We need the floor of the frame for a small tote-carrying vehicle. Datum: vehicle centre, x across, y along; the upper face lies 25 mm above the ground.

On it stand four 25 mm square posts at (±230, ±252) and, between them along x = ±230, two 25 mm square tubes with 2 mm walls. From post to post, at y = ±250, stands the 4 mm leg of a caster pad, 79 mm high and welded on. Two batteries of 222 x 106 mm and 10.8 kg sit at (0, ±181), in open-floored trays of 1.5 mm sheet with walls 25 mm high, also welded on, and need air from below; their straps take M5 screws at (±133, ±181). Allow three times their weight for bumps.

The drive unit, 428 x 242 mm in plan, enters from below at the centre; beyond x = ±156 it keeps within y = ±75. Casters at (±162, ±325) sweep a radius of 69 mm. Skirt screws, M5, come up at x = ±230, y = 0 and ±190. A sounder, with M3 screws 64 apart along y, sits at (-180, -185) and must be heard below; an earth strap takes an M5 at (175, 185). 150 a year.

The plate is mostly openings, so I laser cut it from 3 mm S235, 485 x 529 mm, flush with the outer faces of the posts. The drive opening is 432 x 248 mm with R40 corners, which leaves 2 and 3 mm round the unit. That leaves strips only 26.5 mm wide at the sides, but the tubes lie right on them and carry the bending.

Under each battery a 186 x 70 mm window lets air in; a ledge of 18 mm all round still carries the tray. The weak spot is the strip of 22 mm between window and drive opening. It takes half of a bump's 320 N over the 435 mm between the tubes, which is 13 N m, and alone it would yield, at 390 MPa. The tray's wall stands along it and carries that at about 55 MPa; the pad's leg holds the other side. Beside the tray the plate is 131 mm wide and sees 90 MPa. Between the posts the ends stop at y = ±255, 70 mm from the casters' centres, just outside their sweep.

For the skirt screws, 3 mm of thread is short. Plate and tube wall are tapped in one after welding, which makes 5 mm. The strap and earth screws have no tube above them, so those holes are 6.4 mm for M5 clinch nuts. A 30 mm hole lets the sounder out.

CAD program (CadQuery, mm):

```python
"""Base plate; z = 0 is its underside, 22 mm above the ground."""

import cadquery as cq

WIDTH = 500
SKIN = 1.5  # thickness of the vehicle's outer sheets
BAND_INSET = 4
SKIN_PLAY = 2
SKIRT_SCREW_Y = (-190, 0, 190)
CLINCH = {4: (5.4, 7.9), 5: (6.4, 8.7)}  # shank and body of self-clinching nuts
TUBE = 25
TUBE_R = 3
FRAME_X, FRAME_Y = WIDTH / 2 - BAND_INSET - SKIN - SKIN_PLAY - TUBE / 2, 252  # corner posts
BASE_T = 3
WELL = (432, 248)  # opening for the drive unit
SWING_X, SWING_Y = 214, 255  # the base plate ends here between the posts, clear of the casters as they swing round
BATTERY = (222, 106, 171)
BATTERY_Y = 181
STRAP_SCREW_X = 133
SOUNDER_AT, SOUNDER_SCREW_DY, DRAG_AT = (-180, -185), 32, (175, 185)


def both(x, y):
    """The four places (+-x, +-y)."""
    return [(i * x, j * y) for i in (1, -1) for j in (1, -1)]


def rounded_plate(width, height, radius, places=((0, 0),)):
    """Plates of the base's thickness with rounded corners, centred on the places."""
    return (
        cq.Workplane("XY")
        .pushPoints(list(places))
        .rect(width, height)
        .extrude(BASE_T)
        .edges("|Z")
        .fillet(radius)
    )


base = (
    rounded_plate(2 * FRAME_X + TUBE, 2 * FRAME_Y + TUBE, TUBE_R)
    .cut(rounded_plate(*WELL, 40))
    # air to the batteries
    .cut(rounded_plate(BATTERY[0] - 36, BATTERY[1] - 36, 12, [(0, BATTERY_Y), (0, -BATTERY_Y)]))
    .cut(rounded_plate(2 * SWING_X, 2 * TUBE, 4, [(0, SWING_Y + TUBE), (0, -SWING_Y - TUBE)]))
)

base = (
    base.faces(">Z")
    .workplane(origin=(0, 0, 0))
    .pushPoints([SOUNDER_AT])
    .hole(2 * 15)
    .pushPoints([(x, y) for x in (-FRAME_X, FRAME_X) for y in SKIRT_SCREW_Y])
    .hole(5)  # M5
    .pushPoints([*both(STRAP_SCREW_X, BATTERY_Y), DRAG_AT])
    .hole(CLINCH[5][0])
    .pushPoints([(SOUNDER_AT[0], SOUNDER_AT[1] + i * SOUNDER_SCREW_DY) for i in (-1, 1)])
    .hole(3)  # M3
)

result = base
```
